Please design the moving table of a small engraving router. It ties two rail blocks and a ball-nut housing together and carries a coolant tray with a work plate above it. Datum: midway between the blocks, on their top faces; x right, y to the rear.

- Blocks at x = ±105, with M5 threads 6 deep at ±16 across and ±18 along.
- Nut housing, level with the blocks: M5 threads 9 deep at x = ±16, y = -5 and -17.
- Work plate: six M5 screws from above at (±34, -12), (±105, 28) and (±108, -128). Each passes a steel ring 12 across that stands on the table, with a 17 x 3 O-ring round it.
- The tray's underside floats 0.5 above the table, so nothing may stand proud.
- At the rear end of travel the table must meet soft pads at y = 61, x = ±21, between 30 and 38 over the bed. The block tops are 30 over the bed.

Work of 50 N and a cutter force of 100 N may both press at y = -140. 400 a year, splashed with coolant.

Everything fastens from above, so the table is a flat plate of 6061-T6, milled in one set-up and anodised against coolant. It is 256 wide and runs from y = -143 to 61, where its rear edge meets the pads. At 8 thick that edge covers their full height.

The M5 heads are sunk 5 deep and end flush under the tray. That leaves 3 mm under each head, and an M5 x 8 screw then reaches 5 into the block.

Each O-ring lies in a groove 2 deep. With the 0.5 gap it has 2.5 of height for a 3 mm cord, a squeeze of 17%. The ground inside the groove stays at full height, and there the steel ring stands.

A window of 170 x 76 takes 0.28 kg off the moving mass. The weakest section is at its rear edge, 86 mm wide: 150 N x 100 mm / 917 mm³ = 16 MPa, low even without help from the work plate.

CAD program (FreeCAD, mm):

```python
"""Table. z = 0 is its top face, 8 above the block tops; x and y are the brief's."""

import FreeCAD as App
import Part
from FreeCAD import Vector

DOWN = Vector(0, 0, -1)
SIDES = (-1, 1)
CLEAR = {3: 3.4, 4: 4.5, 5: 5.5, 6: 6.6, 8: 9}
HEAD_ROOM = {3: 6.5, 4: 8, 5: 9.5, 6: 11, 8: 14}
POCKET_R = 10
BLOCK_HOLES = (36, 32)
Y_GAUGE = 210
B708 = (8, 22, 7, 0)
SUPPORT_SHOULDER = 2
SUPPORT_L = 2 * B708[2] + SUPPORT_SHOULDER
HOUSING_BOLT = 16
HOUSING_ROWS = (7, 19)
BUFFER_OUT = 5
HOUSING_HOME = SUPPORT_L + BUFFER_OUT  # where the housing starts when the buffer meets the support
MOTOR_PLATE_T = 6
BUMPER_H = 3
UNDER_HEAD = 4.5  # metal under the screw heads in a moving plate, where it is thick enough
TABLE_W, TABLE_FRONT, TABLE_T, TABLE_R, TABLE_WINDOW, TABLE_WINDOW_Y = 256, 143, 8, 6, (170, 76), -78
TRAY_AHEAD = 52
WORK_SCREWS_AT = [(s * x, y) for s in SIDES for x, y in ((34, 40), (105, 80), (108, -76))]
SEAL_BORE, SEAL_CORD, SEAL_GROOVE, SEAL_DEEP = 17, 3, 4, 2  # an O-ring round each hole, squeezed 17%, presses the tray up against the work plate

Y_MOTOR = 315  # the motor's face
Y_HOME = 45  # the blocks' middle at the support's end of the stroke
Y_TRAVEL = 200
TABLE_REAR = Y_MOTOR - MOTOR_PLATE_T - BUMPER_H - Y_HOME - Y_TRAVEL
SEAL_R = (SEAL_BORE + SEAL_CORD) / 2


def grid(size, z=0, centre=(0, 0)):
    """The corners of a rectangle."""
    return [Vector(centre[0] + a * size[0] / 2, centre[1] + b * size[1] / 2, z) for a in SIDES for b in SIDES]


def rounded_plate(width, length, radius, front):
    """A plate with round corners, centred on x, with its top at z = 0."""
    box = Part.makeBox(width, length, TABLE_T, Vector(-width / 2, front, -TABLE_T))
    corners = [e for e in box.Edges if e.BoundBox.ZLength > TABLE_T / 2]
    return box.makeFillet(radius, corners)


def holes(at, d, depth):
    """Cylinders that run down from the points "at"."""
    return [Part.makeCylinder(d / 2, depth, p, DOWN) for p in at]


# the axis runs along y, so the blocks' holes are 32 apart in x and 36 in y
blocks = [p for side in SIDES for p in grid(BLOCK_HOLES[::-1], centre=(side * Y_GAUGE / 2, 0))]
housing = [Vector(side * HOUSING_BOLT, HOUSING_HOME - Y_HOME + row, 0) for row in HOUSING_ROWS for side in SIDES]
work_plate = [Vector(x, y - TRAY_AHEAD, 0) for x, y in WORK_SCREWS_AT]
left = min(UNDER_HEAD, TABLE_T - 5)

table = rounded_plate(TABLE_W, TABLE_FRONT + TABLE_REAR, TABLE_R, -TABLE_FRONT)
window = rounded_plate(*TABLE_WINDOW, POCKET_R, TABLE_WINDOW_Y - TABLE_WINDOW[1] / 2)
table = table.cut(window)

# grooves for the O-rings
outer = holes(work_plate, 2 * SEAL_R + SEAL_GROOVE, SEAL_DEEP)
inner = holes(work_plate, 2 * SEAL_R - SEAL_GROOVE, SEAL_DEEP)
for o, i in zip(outer, inner):
    table = table.cut(o.cut(i))

for hole in (holes(blocks + housing, CLEAR[5], TABLE_T)
             + holes(blocks + housing, HEAD_ROOM[5], TABLE_T - left)
             + holes(work_plate, 5, TABLE_T)):
    table = table.cut(hole)

result = table.removeSplitter()
Part.show(result)
```
